- Small fin on the port flank of a drone that holds the data radio's aerial upright in free air.
- Aerial: a printed dipole board for 5.8 GHz, 25 x 3 x 0.8 mm, fed at its middle by a 1.8 mm lead.
- Datum: the 2.5 mm hole in the skin through which the lead comes out. The board stands upright, centred on that hole and clear of the skin.
- Skin: 1 mm ABS, painted. It is almost upright here and curves inward by about 1.5 mm at 14 mm above the hole.
- The blade must not shield the aerial, and must keep rain and knocks off it.
- Airflow of 20 m/s along the flank; -35 to +40 °C.
- 40 a year.

The blade has to let radio waves through, which rules out metal and carbon. PA12 does that, stands knocks in the cold, and can be sintered with a narrow slot in it. But nylon and glue so close to the copper also lower the dipole's tune by roughly a tenth, to some 5.2 GHz if it was cut for free air. So the board must be ordered with its copper about a tenth shorter on the same 25 mm board, and the exact length found by measuring a trial board in a blade.

The blade is 4 mm thick and stands across the airflow, but it shows only about 3 cm², so at 20 m/s its drag is some 0.1 N. The slot is 1.2 mm wide and 25.4 mm long, so the board has 0.2 mm of glue on both faces and at its ends, and 1.4 mm of nylon on each side. It opens only toward the skin. Once the blade is bonded on, the aerial is closed in, with about 2 mm of nylon outboard of it. A 2.2 mm bore in line with the skin's hole takes the lead to the middle of the board.

The inner edge is cut to the flank's curve with 0.1 mm for glue, along about 30 mm of height. The outer corners are rounded to 1.5 mm. The lower end sweeps outboard.

The part in CadQuery (millimetres):

```python
"""Aerial blade. The data radio's dipole is bonded in a slot that opens toward the skin.

It is drawn in the aircraft's frame: x to port, y aft, z up. The hole in the skin, the brief's datum, lies at x = 54.6, y = 339, z = 10.
"""

import math
import cadquery as cq

BOND = 0.2  # glue line
SEAM = BOND / 2
HULL = [(4, 0, -2, -2), (16, 16, -22, 13), (43, 30, -35, 27), (93, 46, -49, 43), (161, 55, -58, 57), (240, 58, -60, 65),
        (319, 56, -55, 66), (397, 48, -45, 61), (476, 38, -33, 54), (555, 28, -22, 48), (653, 21, -12, 42),
        (751, 20, -8, 39), (840, 21, -6, 38), (894, 18, 0, 33), (923, 0, 13, 13)]
NOSE, TAIL = HULL[0][0], HULL[-1][0]
FULLNESS = 2.3  # 2 would be an ellipse
HULL_SKIN = 1.0
KEEL_GAIN = 0.13  # the sheet is drawn less at keel and spine, and stays that much thicker


def through(rows, x):
    """The row at x, on curves that pass through all the rows and never overshoot them."""
    i = min(max(sum(r[0] <= x for r in rows) - 1, 0), len(rows) - 2)
    step = rows[i + 1][0] - rows[i][0]
    t, out = (x - rows[i][0]) / step, []
    for c in range(1, len(rows[0])):
        rates = [(b[c] - a[c]) / (b[0] - a[0]) for a, b in zip(rows, rows[1:])]
        slopes = [rates[0], *(2 * p * q / (p + q) if p * q > 0 else 0 for p, q in zip(rates, rates[1:])), rates[-1]]
        out.append((1 + 2 * t) * (1 - t) ** 2 * rows[i][c] + t * t * (3 - 2 * t) * rows[i + 1][c]
                   + t * (1 - t) * step * ((1 - t) * slopes[i] - t * slopes[i + 1]))
    return out


def hull_row(y, inset=0.0):
    """Half width, middle height and half height at station y, inset below the outer skin."""
    turn = lambda at, lost: math.acos(1 - 2 * (at - NOSE - lost) / (TAIL - NOSE - 2 * lost))
    half, bottom, top = through([(turn(r[0], 0), *r[1:]) for r in HULL], turn(y, inset))
    skin, ends = min(max(inset, 0), HULL_SKIN), 0.55 * math.cos(turn(y, inset)) ** 8  # keeps the skin even round nose and tail
    flank, keel = inset - skin * ends, inset + skin * (KEEL_GAIN * (1 - ends) - ends)
    return max(half - flank, 0.6), (top + bottom) / 2, max((top - bottom) / 2 - keel, 0.6)


def hull_stations(inset=0.0):
    """Stations that crowd toward nose and tail."""
    turns = [0.03 + (math.pi - 0.06) * k / 40 for k in range(41)]
    return [NOSE + inset + (TAIL - NOSE - 2 * inset) * (1 - math.cos(t)) / 2 for t in turns]


def hull_section(y, inset=0.0):
    """The whole section at y, as one smooth ring."""
    half, mid, high = hull_row(y, inset)
    points = []
    for k in range(24):
        s, c = math.sin(math.pi * k / 12), -math.cos(math.pi * k / 12)
        r = (abs(s) ** FULLNESS + abs(c) ** FULLNESS) ** (-1 / FULLNESS)
        points.append(cq.Vector(half * r * s, y, mid + high * r * c))
    return cq.Wire.assembleEdges([cq.Edge.makeSpline(points, periodic=True, parameters=list(range(25)))])


def hull(inset=0.0):
    """The fuselage as a solid, inset below its outer skin."""
    return cq.Solid.makeLoft([hull_section(y, inset) for y in hull_stations(inset)])


AERIAL_Y, AERIAL_T, AERIAL_LEAD_Z = 339, 4, 10
DIPOLE, DIPOLE_X = (3, 0.8, 25), 57.8  # half a wave at 5.8 GHz

width, thick, length = DIPOLE
slot = (
    cq.Workplane("XY", origin=(DIPOLE_X + width / 2 + SEAM - 12, AERIAL_Y, AERIAL_LEAD_Z))
    .box(12, thick + 2 * BOND, length + 2 * BOND, centered=(False, True, True))
)
lead = cq.Workplane("YZ", origin=(50, AERIAL_Y, AERIAL_LEAD_Z)).circle(2.2 / 2).extrude(DIPOLE_X - 50)

blade = (
    cq.Workplane("XZ", origin=(0, AERIAL_Y, 0))
    .polyline([(48, 24), (62, 27), (61.5, 4), (69, -9), (63, -13), (50, -2)])
    .close()
    .extrude(AERIAL_T / 2, both=True)
    .edges("|Y")
    .fillet(1.5)
    .cut(cq.Workplane(obj=hull(-SEAM)))
    .cut(slot)
    .cut(lead)
)

result = blade
```
